On a robot's forearm a flat upright plate carries pneumatics, and this box covers the place where the air tubes pass through it. Take x along the plate and y up, from the middle of the plate's 150 × 56 mm window. The box fixes to M5 threads at x −135, −36 and 63, y ±52. A 19 mm tube bundle comes in from above at x −92, 17 mm off the plate, through a rubber bush for a 24 mm hole.

A valve terminal of about 1.2 kg, 72 mm wide and centred on x 123, rests one end on the box, 40 mm off the plate, with two M5 at x 109 and 137, y −5. Fitters must reach the tubes without taking the box off. The arm moves fast and the hall is dusty with broken glass; 400 a year.

The box is both a cover and a foot for the valve terminal, so it needs thick places for screws as well as thin walls. A sand casting in A356 gives both, and 400 a year justify a pattern. It is 300 × 136 × 40 mm, open toward the plate, with 7 mm walls and 1.5° of draft so that the pattern draws straight out.

The 40 mm height puts the valve terminal where it has to be. Its M5 screws thread through the 7 mm face. Six long screws pass through bosses that stand in from the long walls, so they clamp solid metal and the middle stays free for the tubes to bend.

A window of 166 × 58 mm in the face, with a 2 mm recess for a lid of 190 × 68, gives access. The recess ends 16 mm short of the valve terminal, so the lid comes off with the valves in place. The 24 mm inlet has a small flat seat for the bush's lip.

CAD program (build123d, mm):

```python
"""Hose box."""

from typing import NamedTuple
from build123d import *

X, Y, Z = Vector(1, 0, 0), Vector(0, 1, 0), Vector(0, 0, 1)
PITCH = {3: 0.5, 4: 0.7, 5: 0.8, 6: 1, 8: 1.25, 10: 1.5, 12: 1.75, 16: 2, 20: 2.5}


class Holes(NamedTuple):
    """A pattern of like holes. kind: clear (through), sunk (flat floor), tapped (blind), tapped through or reamed."""

    at: list
    out: Vector
    d: float
    depth: float
    kind: str = "clear"
    fine: float = 0

    @property
    def pitch(self):
        return self.fine or PITCH[self.d]


def facing(origin, out):
    """The plane at origin that looks along out."""
    return Plane(origin, x_dir=Y if abs(Vector(out).X) > 0.9 else X, z_dir=out)


def on(plane, points, z=0):
    return [plane.from_local_coords((x, y, z)) for x, y in points]


def corners(wide, high=None):
    return [(i * wide / 2, j * (high or wide) / 2) for i, j in ((1, 1), (-1, 1), (-1, -1), (1, -1))]


def clearance(m):
    return {3: 3.4, 4: 4.5, 5: 5.5, 6: 6.6, 8: 9, 10: 11, 12: 13.5, 20: 22}[m]


def sunk_over(holes, d, depth):
    """Counterbores or spot faces whose floors are the mouths of these holes."""
    return Holes([p + holes.out * depth for p in holes.at], holes.out, d, depth, "sunk")


GROMMET = 24
HOSE_BOX, HOSE_BOX_AT, HOSE_BOX_WALL, HOSE_BOX_DRAFT, HOSE_BOX_BOSS = (300, 136, 40), (-398, 84), 7, 1.5, 16
HOSE_LID, HOSE_LID_AT, HOSE_LID_T, HOSE_LID_SCREWS = (190, 68), (-24, 0), 2, corners(178, 56)
HOSE_BOX_SCREWS = [(x, y) for x in (-135, -36, 63) for y in (-52, 52)]
HOSE_INLET = facing((-92, HOSE_BOX[1] / 2 - 1.5, 17), Y)
VALVES_AT = (-275, 162)
VALVE_SCREWS = corners(28, 166)


def outline(points, plane=Plane.XY, r=0):
    """A face through these corners, rounded by r, or each by a third number of its own."""
    face = Face(Wire.make_polygon([p[:2] for p in points]))
    for p in points:
        if radius := p[2] if len(p) > 2 else r:
            face = face.fillet_2d(radius, [face.vertices().sort_by_distance((*p[:2], 0))[0]])
    return plane * (face if face.normal_at().Z > 0 else -face)


def rounded_box(wide, high, r, plane):
    return outline(corners(wide, high), plane, r)


def drill(patterns, pointed=False):
    """Cuts hole patterns. A blind thread's tap drill goes three pitches deeper. pointed: they end in the drill's point."""
    tools = []
    for h in patterns:
        for p in h.at:
            way = Plane(p, z_dir=-h.out)
            hole = Solid.make_cylinder(h.d / 2, h.depth, way)
            hole = hole.fuse(Solid.make_cone(h.d / 2, 0, 0.3 * h.d, way.offset(h.depth))) if pointed else hole
            tools.append(hole.fuse(Solid.make_cylinder((h.d - h.pitch) / 2, h.depth + 3 * h.pitch, way)) if h.kind == "tapped" else hole)
    add(tools, mode=Mode.SUBTRACT)


HOSE_FACE, HOSE_LID_SEAT = Plane.XY.offset(HOSE_BOX[2]), Plane((*HOSE_LID_AT, HOSE_BOX[2] - HOSE_LID_T))
HOSE_BOX_SCREW_HOLES, HOSE_INLET_HOLE = Holes(on(HOSE_FACE, HOSE_BOX_SCREWS), Z, clearance(5), HOSE_BOX[2]), Holes([HOSE_INLET.origin], Y, GROMMET, HOSE_BOX_WALL + 1)
HOSE_LID_THREADS = Holes(on(HOSE_LID_SEAT, HOSE_LID_SCREWS), Z, 3, HOSE_BOX_WALL - HOSE_LID_T, "tapped through")
HOSE_VALVE_THREADS = Holes(on(HOSE_FACE, [(VALVES_AT[0] - HOSE_BOX_AT[0] + x, VALVES_AT[1] - HOSE_BOX_AT[1] + y) for x, y in VALVE_SCREWS[2:]]), Z, 5, HOSE_BOX_WALL, "tapped through")
HOSE_INLET_HOLES = [HOSE_INLET_HOLE, sunk_over(HOSE_INLET_HOLE, GROMMET + 6, 2)]


def hose_box_window():
    return rounded_box(HOSE_LID[0] - 24, HOSE_LID[1] - 10, 10, HOSE_LID_SEAT.offset(HOSE_LID_T - HOSE_BOX_WALL))


def hose_box_skin():
    with BuildPart() as skin:
        extrude(rounded_box(*HOSE_BOX[:2], 8, Plane.XY), HOSE_BOX[2], taper=HOSE_BOX_DRAFT)
    return skin.part


def hose_box_room():
    """Bosses for the screws stand in from its long walls; the first two fill its corners at the -x end."""
    (x, y), half = [v / 2 - HOSE_BOX_WALL for v in HOSE_BOX[:2]], HOSE_BOX_BOSS / 2
    (first, tip), *others = [(at, abs(side) - half) for at, side in HOSE_BOX_SCREWS[::2]]
    wall = [(-x, tip, 4), (first + half, tip, 6), (first + half, y, 4), *[p for at, _ in others for p in ((at - half, y, 4), (at - half, tip, 6), (at + half, tip, 6), (at + half, y, 4))], (x, y, 4)]
    with BuildPart() as room:
        extrude(outline([(u, -v, r) for u, v, r in wall] + wall[::-1]), HOSE_BOX[2] - HOSE_BOX_WALL, taper=HOSE_BOX_DRAFT)
        fillet(room.edges().group_by(Axis.Z)[-1], 2.5)
    return room.part


with BuildPart() as box:
    add(hose_box_skin())
    add(hose_box_room(), mode=Mode.SUBTRACT)
    extrude(hose_box_window(), HOSE_BOX_WALL, mode=Mode.SUBTRACT)
    extrude(rounded_box(*HOSE_LID, 4, HOSE_LID_SEAT), HOSE_LID_T, mode=Mode.SUBTRACT)
    drill([HOSE_BOX_SCREW_HOLES, HOSE_LID_THREADS, HOSE_VALVE_THREADS, *HOSE_INLET_HOLES])

result = box.part
```
